- Carries the swinging cylinder that folds a gripper's pallet hooks, under the gripper's top plate.
- Datum: the point on the top plate's underside right above the cylinder's trunnion; x runs along the cylinder.
- From the top plate come four M8 screws at x ±18, y ±18, reaching 13.5 mm down, and two 6 mm dowels at x ±36, y 0, standing out 7 mm.
- Two steel cheeks, 8 mm thick, hang at the sides with their inner faces 80 mm apart. Each is located by two fitted screws at x ±36: shoulder 8 mm in diameter and 16 long, then M6 x 11.
- The trunnion axis is 57 mm down. The barrel, 72 mm in diameter, tilts until its rear rises 4.2 degrees.
- Load: 1,870 N along x at the trunnion.
- 12 a year.

Height is the tight dimension. At rest the barrel's top is 21 mm below the plate; tilted by 4.2 degrees it comes to about 17 mm at 50 mm behind the trunnion. A block 16 mm thick and 100 long clears it by roughly 1 mm. A 20 mm block would be struck.

The 16 mm still take the M8 threads right through, and leave 4 mm above and below the 8 mm seats for the cheeks' screws. Those seats are reamed 9 mm deep, 1 more than the shoulder needs, so that the head clamps the cheek before the shoulder touches bottom.

The push acts 57 mm down: 107 N m, at most 1.5 kN on each of two M8 screws 36 mm away from the other pair. Aluminium is ample for that. The block is sawn from flat bar, and its two end faces are milled, because they set the cheeks 80 mm apart.

The part in CadQuery (millimetres):

```python
"""Trunnion block."""

from math import radians, tan
import cadquery as cq

PITCH = {4: 0.7, 5: 0.8, 6: 1.0, 8: 1.25, 10: 1.5}
CORE = {4: 3.3, 5: 4.2, 6: 5.0, 8: 6.8, 10: 8.5}  # tap drills
LEAD_IN = 0.5
DOWEL_SLIP = 6.2
SHOULDER_THREAD = {8: (6, 11, 4.6, 2.6), 10: (8, 13, 6.25, 2.8)}  # thread, its length, neck, its length
SHOULDER_ROOM = 1
REAM_STOCK = 0.3
SIDE_BOLT = (8, 16)
JAW_BORE = 50
HOOK_BORE = 63
FLATS = {JAW_BORE: 55, HOOK_BORE: 69}
TRUNNION_T = 8
TRUNNION_CLEAR = 5.5
TRUNNION_GAP = {bore: flats + 2 * TRUNNION_CLEAR for bore, flats in FLATS.items()}
BLOCK_T, BLOCK_W, HOOK_TRUNNION_BOLTS = 16, 100, 72


def drill_depth(d, thread):
    """How deep the tap drill goes for a blind thread."""
    return thread + 3 * PITCH[d]


def seat_depths(bolt, grip):
    """How deep the seat for a shoulder screw is reamed, drilled and tapped, under a plate so thick."""
    d, length = bolt
    size, thread = SHOULDER_THREAD[d][:2]
    return length - grip + SHOULDER_ROOM, length - grip + 2 * SHOULDER_ROOM, length - grip + thread + 2 * SHOULDER_ROOM


def shoulder_seat(bolt, grip):
    """The cutter for that seat, with its mouth at the origin and its point towards -y."""
    d, (reamed, cleared, thread) = bolt[0], seat_depths(bolt, grip)
    size = SHOULDER_THREAD[d][0]
    core, drilled = CORE[size], drill_depth(size, thread)
    profile = [
        (0, 0),
        (d / 2 + LEAD_IN, 0),
        (d / 2, -LEAD_IN),
        (d / 2, -reamed),
        ((d - REAM_STOCK) / 2, -reamed),
        ((d - REAM_STOCK) / 2, -cleared),
        (size / 2, -cleared),
        (size / 2, -thread),
        (core / 2, -thread),
        (core / 2, -drilled),
        (0, -drilled - core / 2 / tan(radians(70))),
    ]
    return cq.Workplane("XY").polyline(profile).close().revolve(360, (0, 0, 0), (0, 1, 0))


CORNERS = [(sx, sy) for sx in (-1, 1) for sy in (-1, 1)]
BLOCK_SCREWS, BLOCK_DOWELS = [(sx * 18, sy * 18) for sx, sy in CORNERS], [(-36, 0), (36, 0)]
BLOCK_L = TRUNNION_GAP[HOOK_BORE]

block = (
    cq.Workplane("XY")
    .rect(BLOCK_W, BLOCK_L)
    .extrude(-BLOCK_T)
    .pushPoints(BLOCK_SCREWS)
    .hole(8)
    .pushPoints(BLOCK_DOWELS)
    .cskHole(DOWEL_SLIP, DOWEL_SLIP + 2 * LEAD_IN, 90)
)

seat = shoulder_seat(SIDE_BOLT, TRUNNION_T)
for s in (-1, 1):
    side_seat = seat.translate((s * HOOK_TRUNNION_BOLTS / 2, BLOCK_L / 2, -BLOCK_T / 2))
    block = block.cut(side_seat).cut(side_seat.mirror("XZ"))

result = block
```
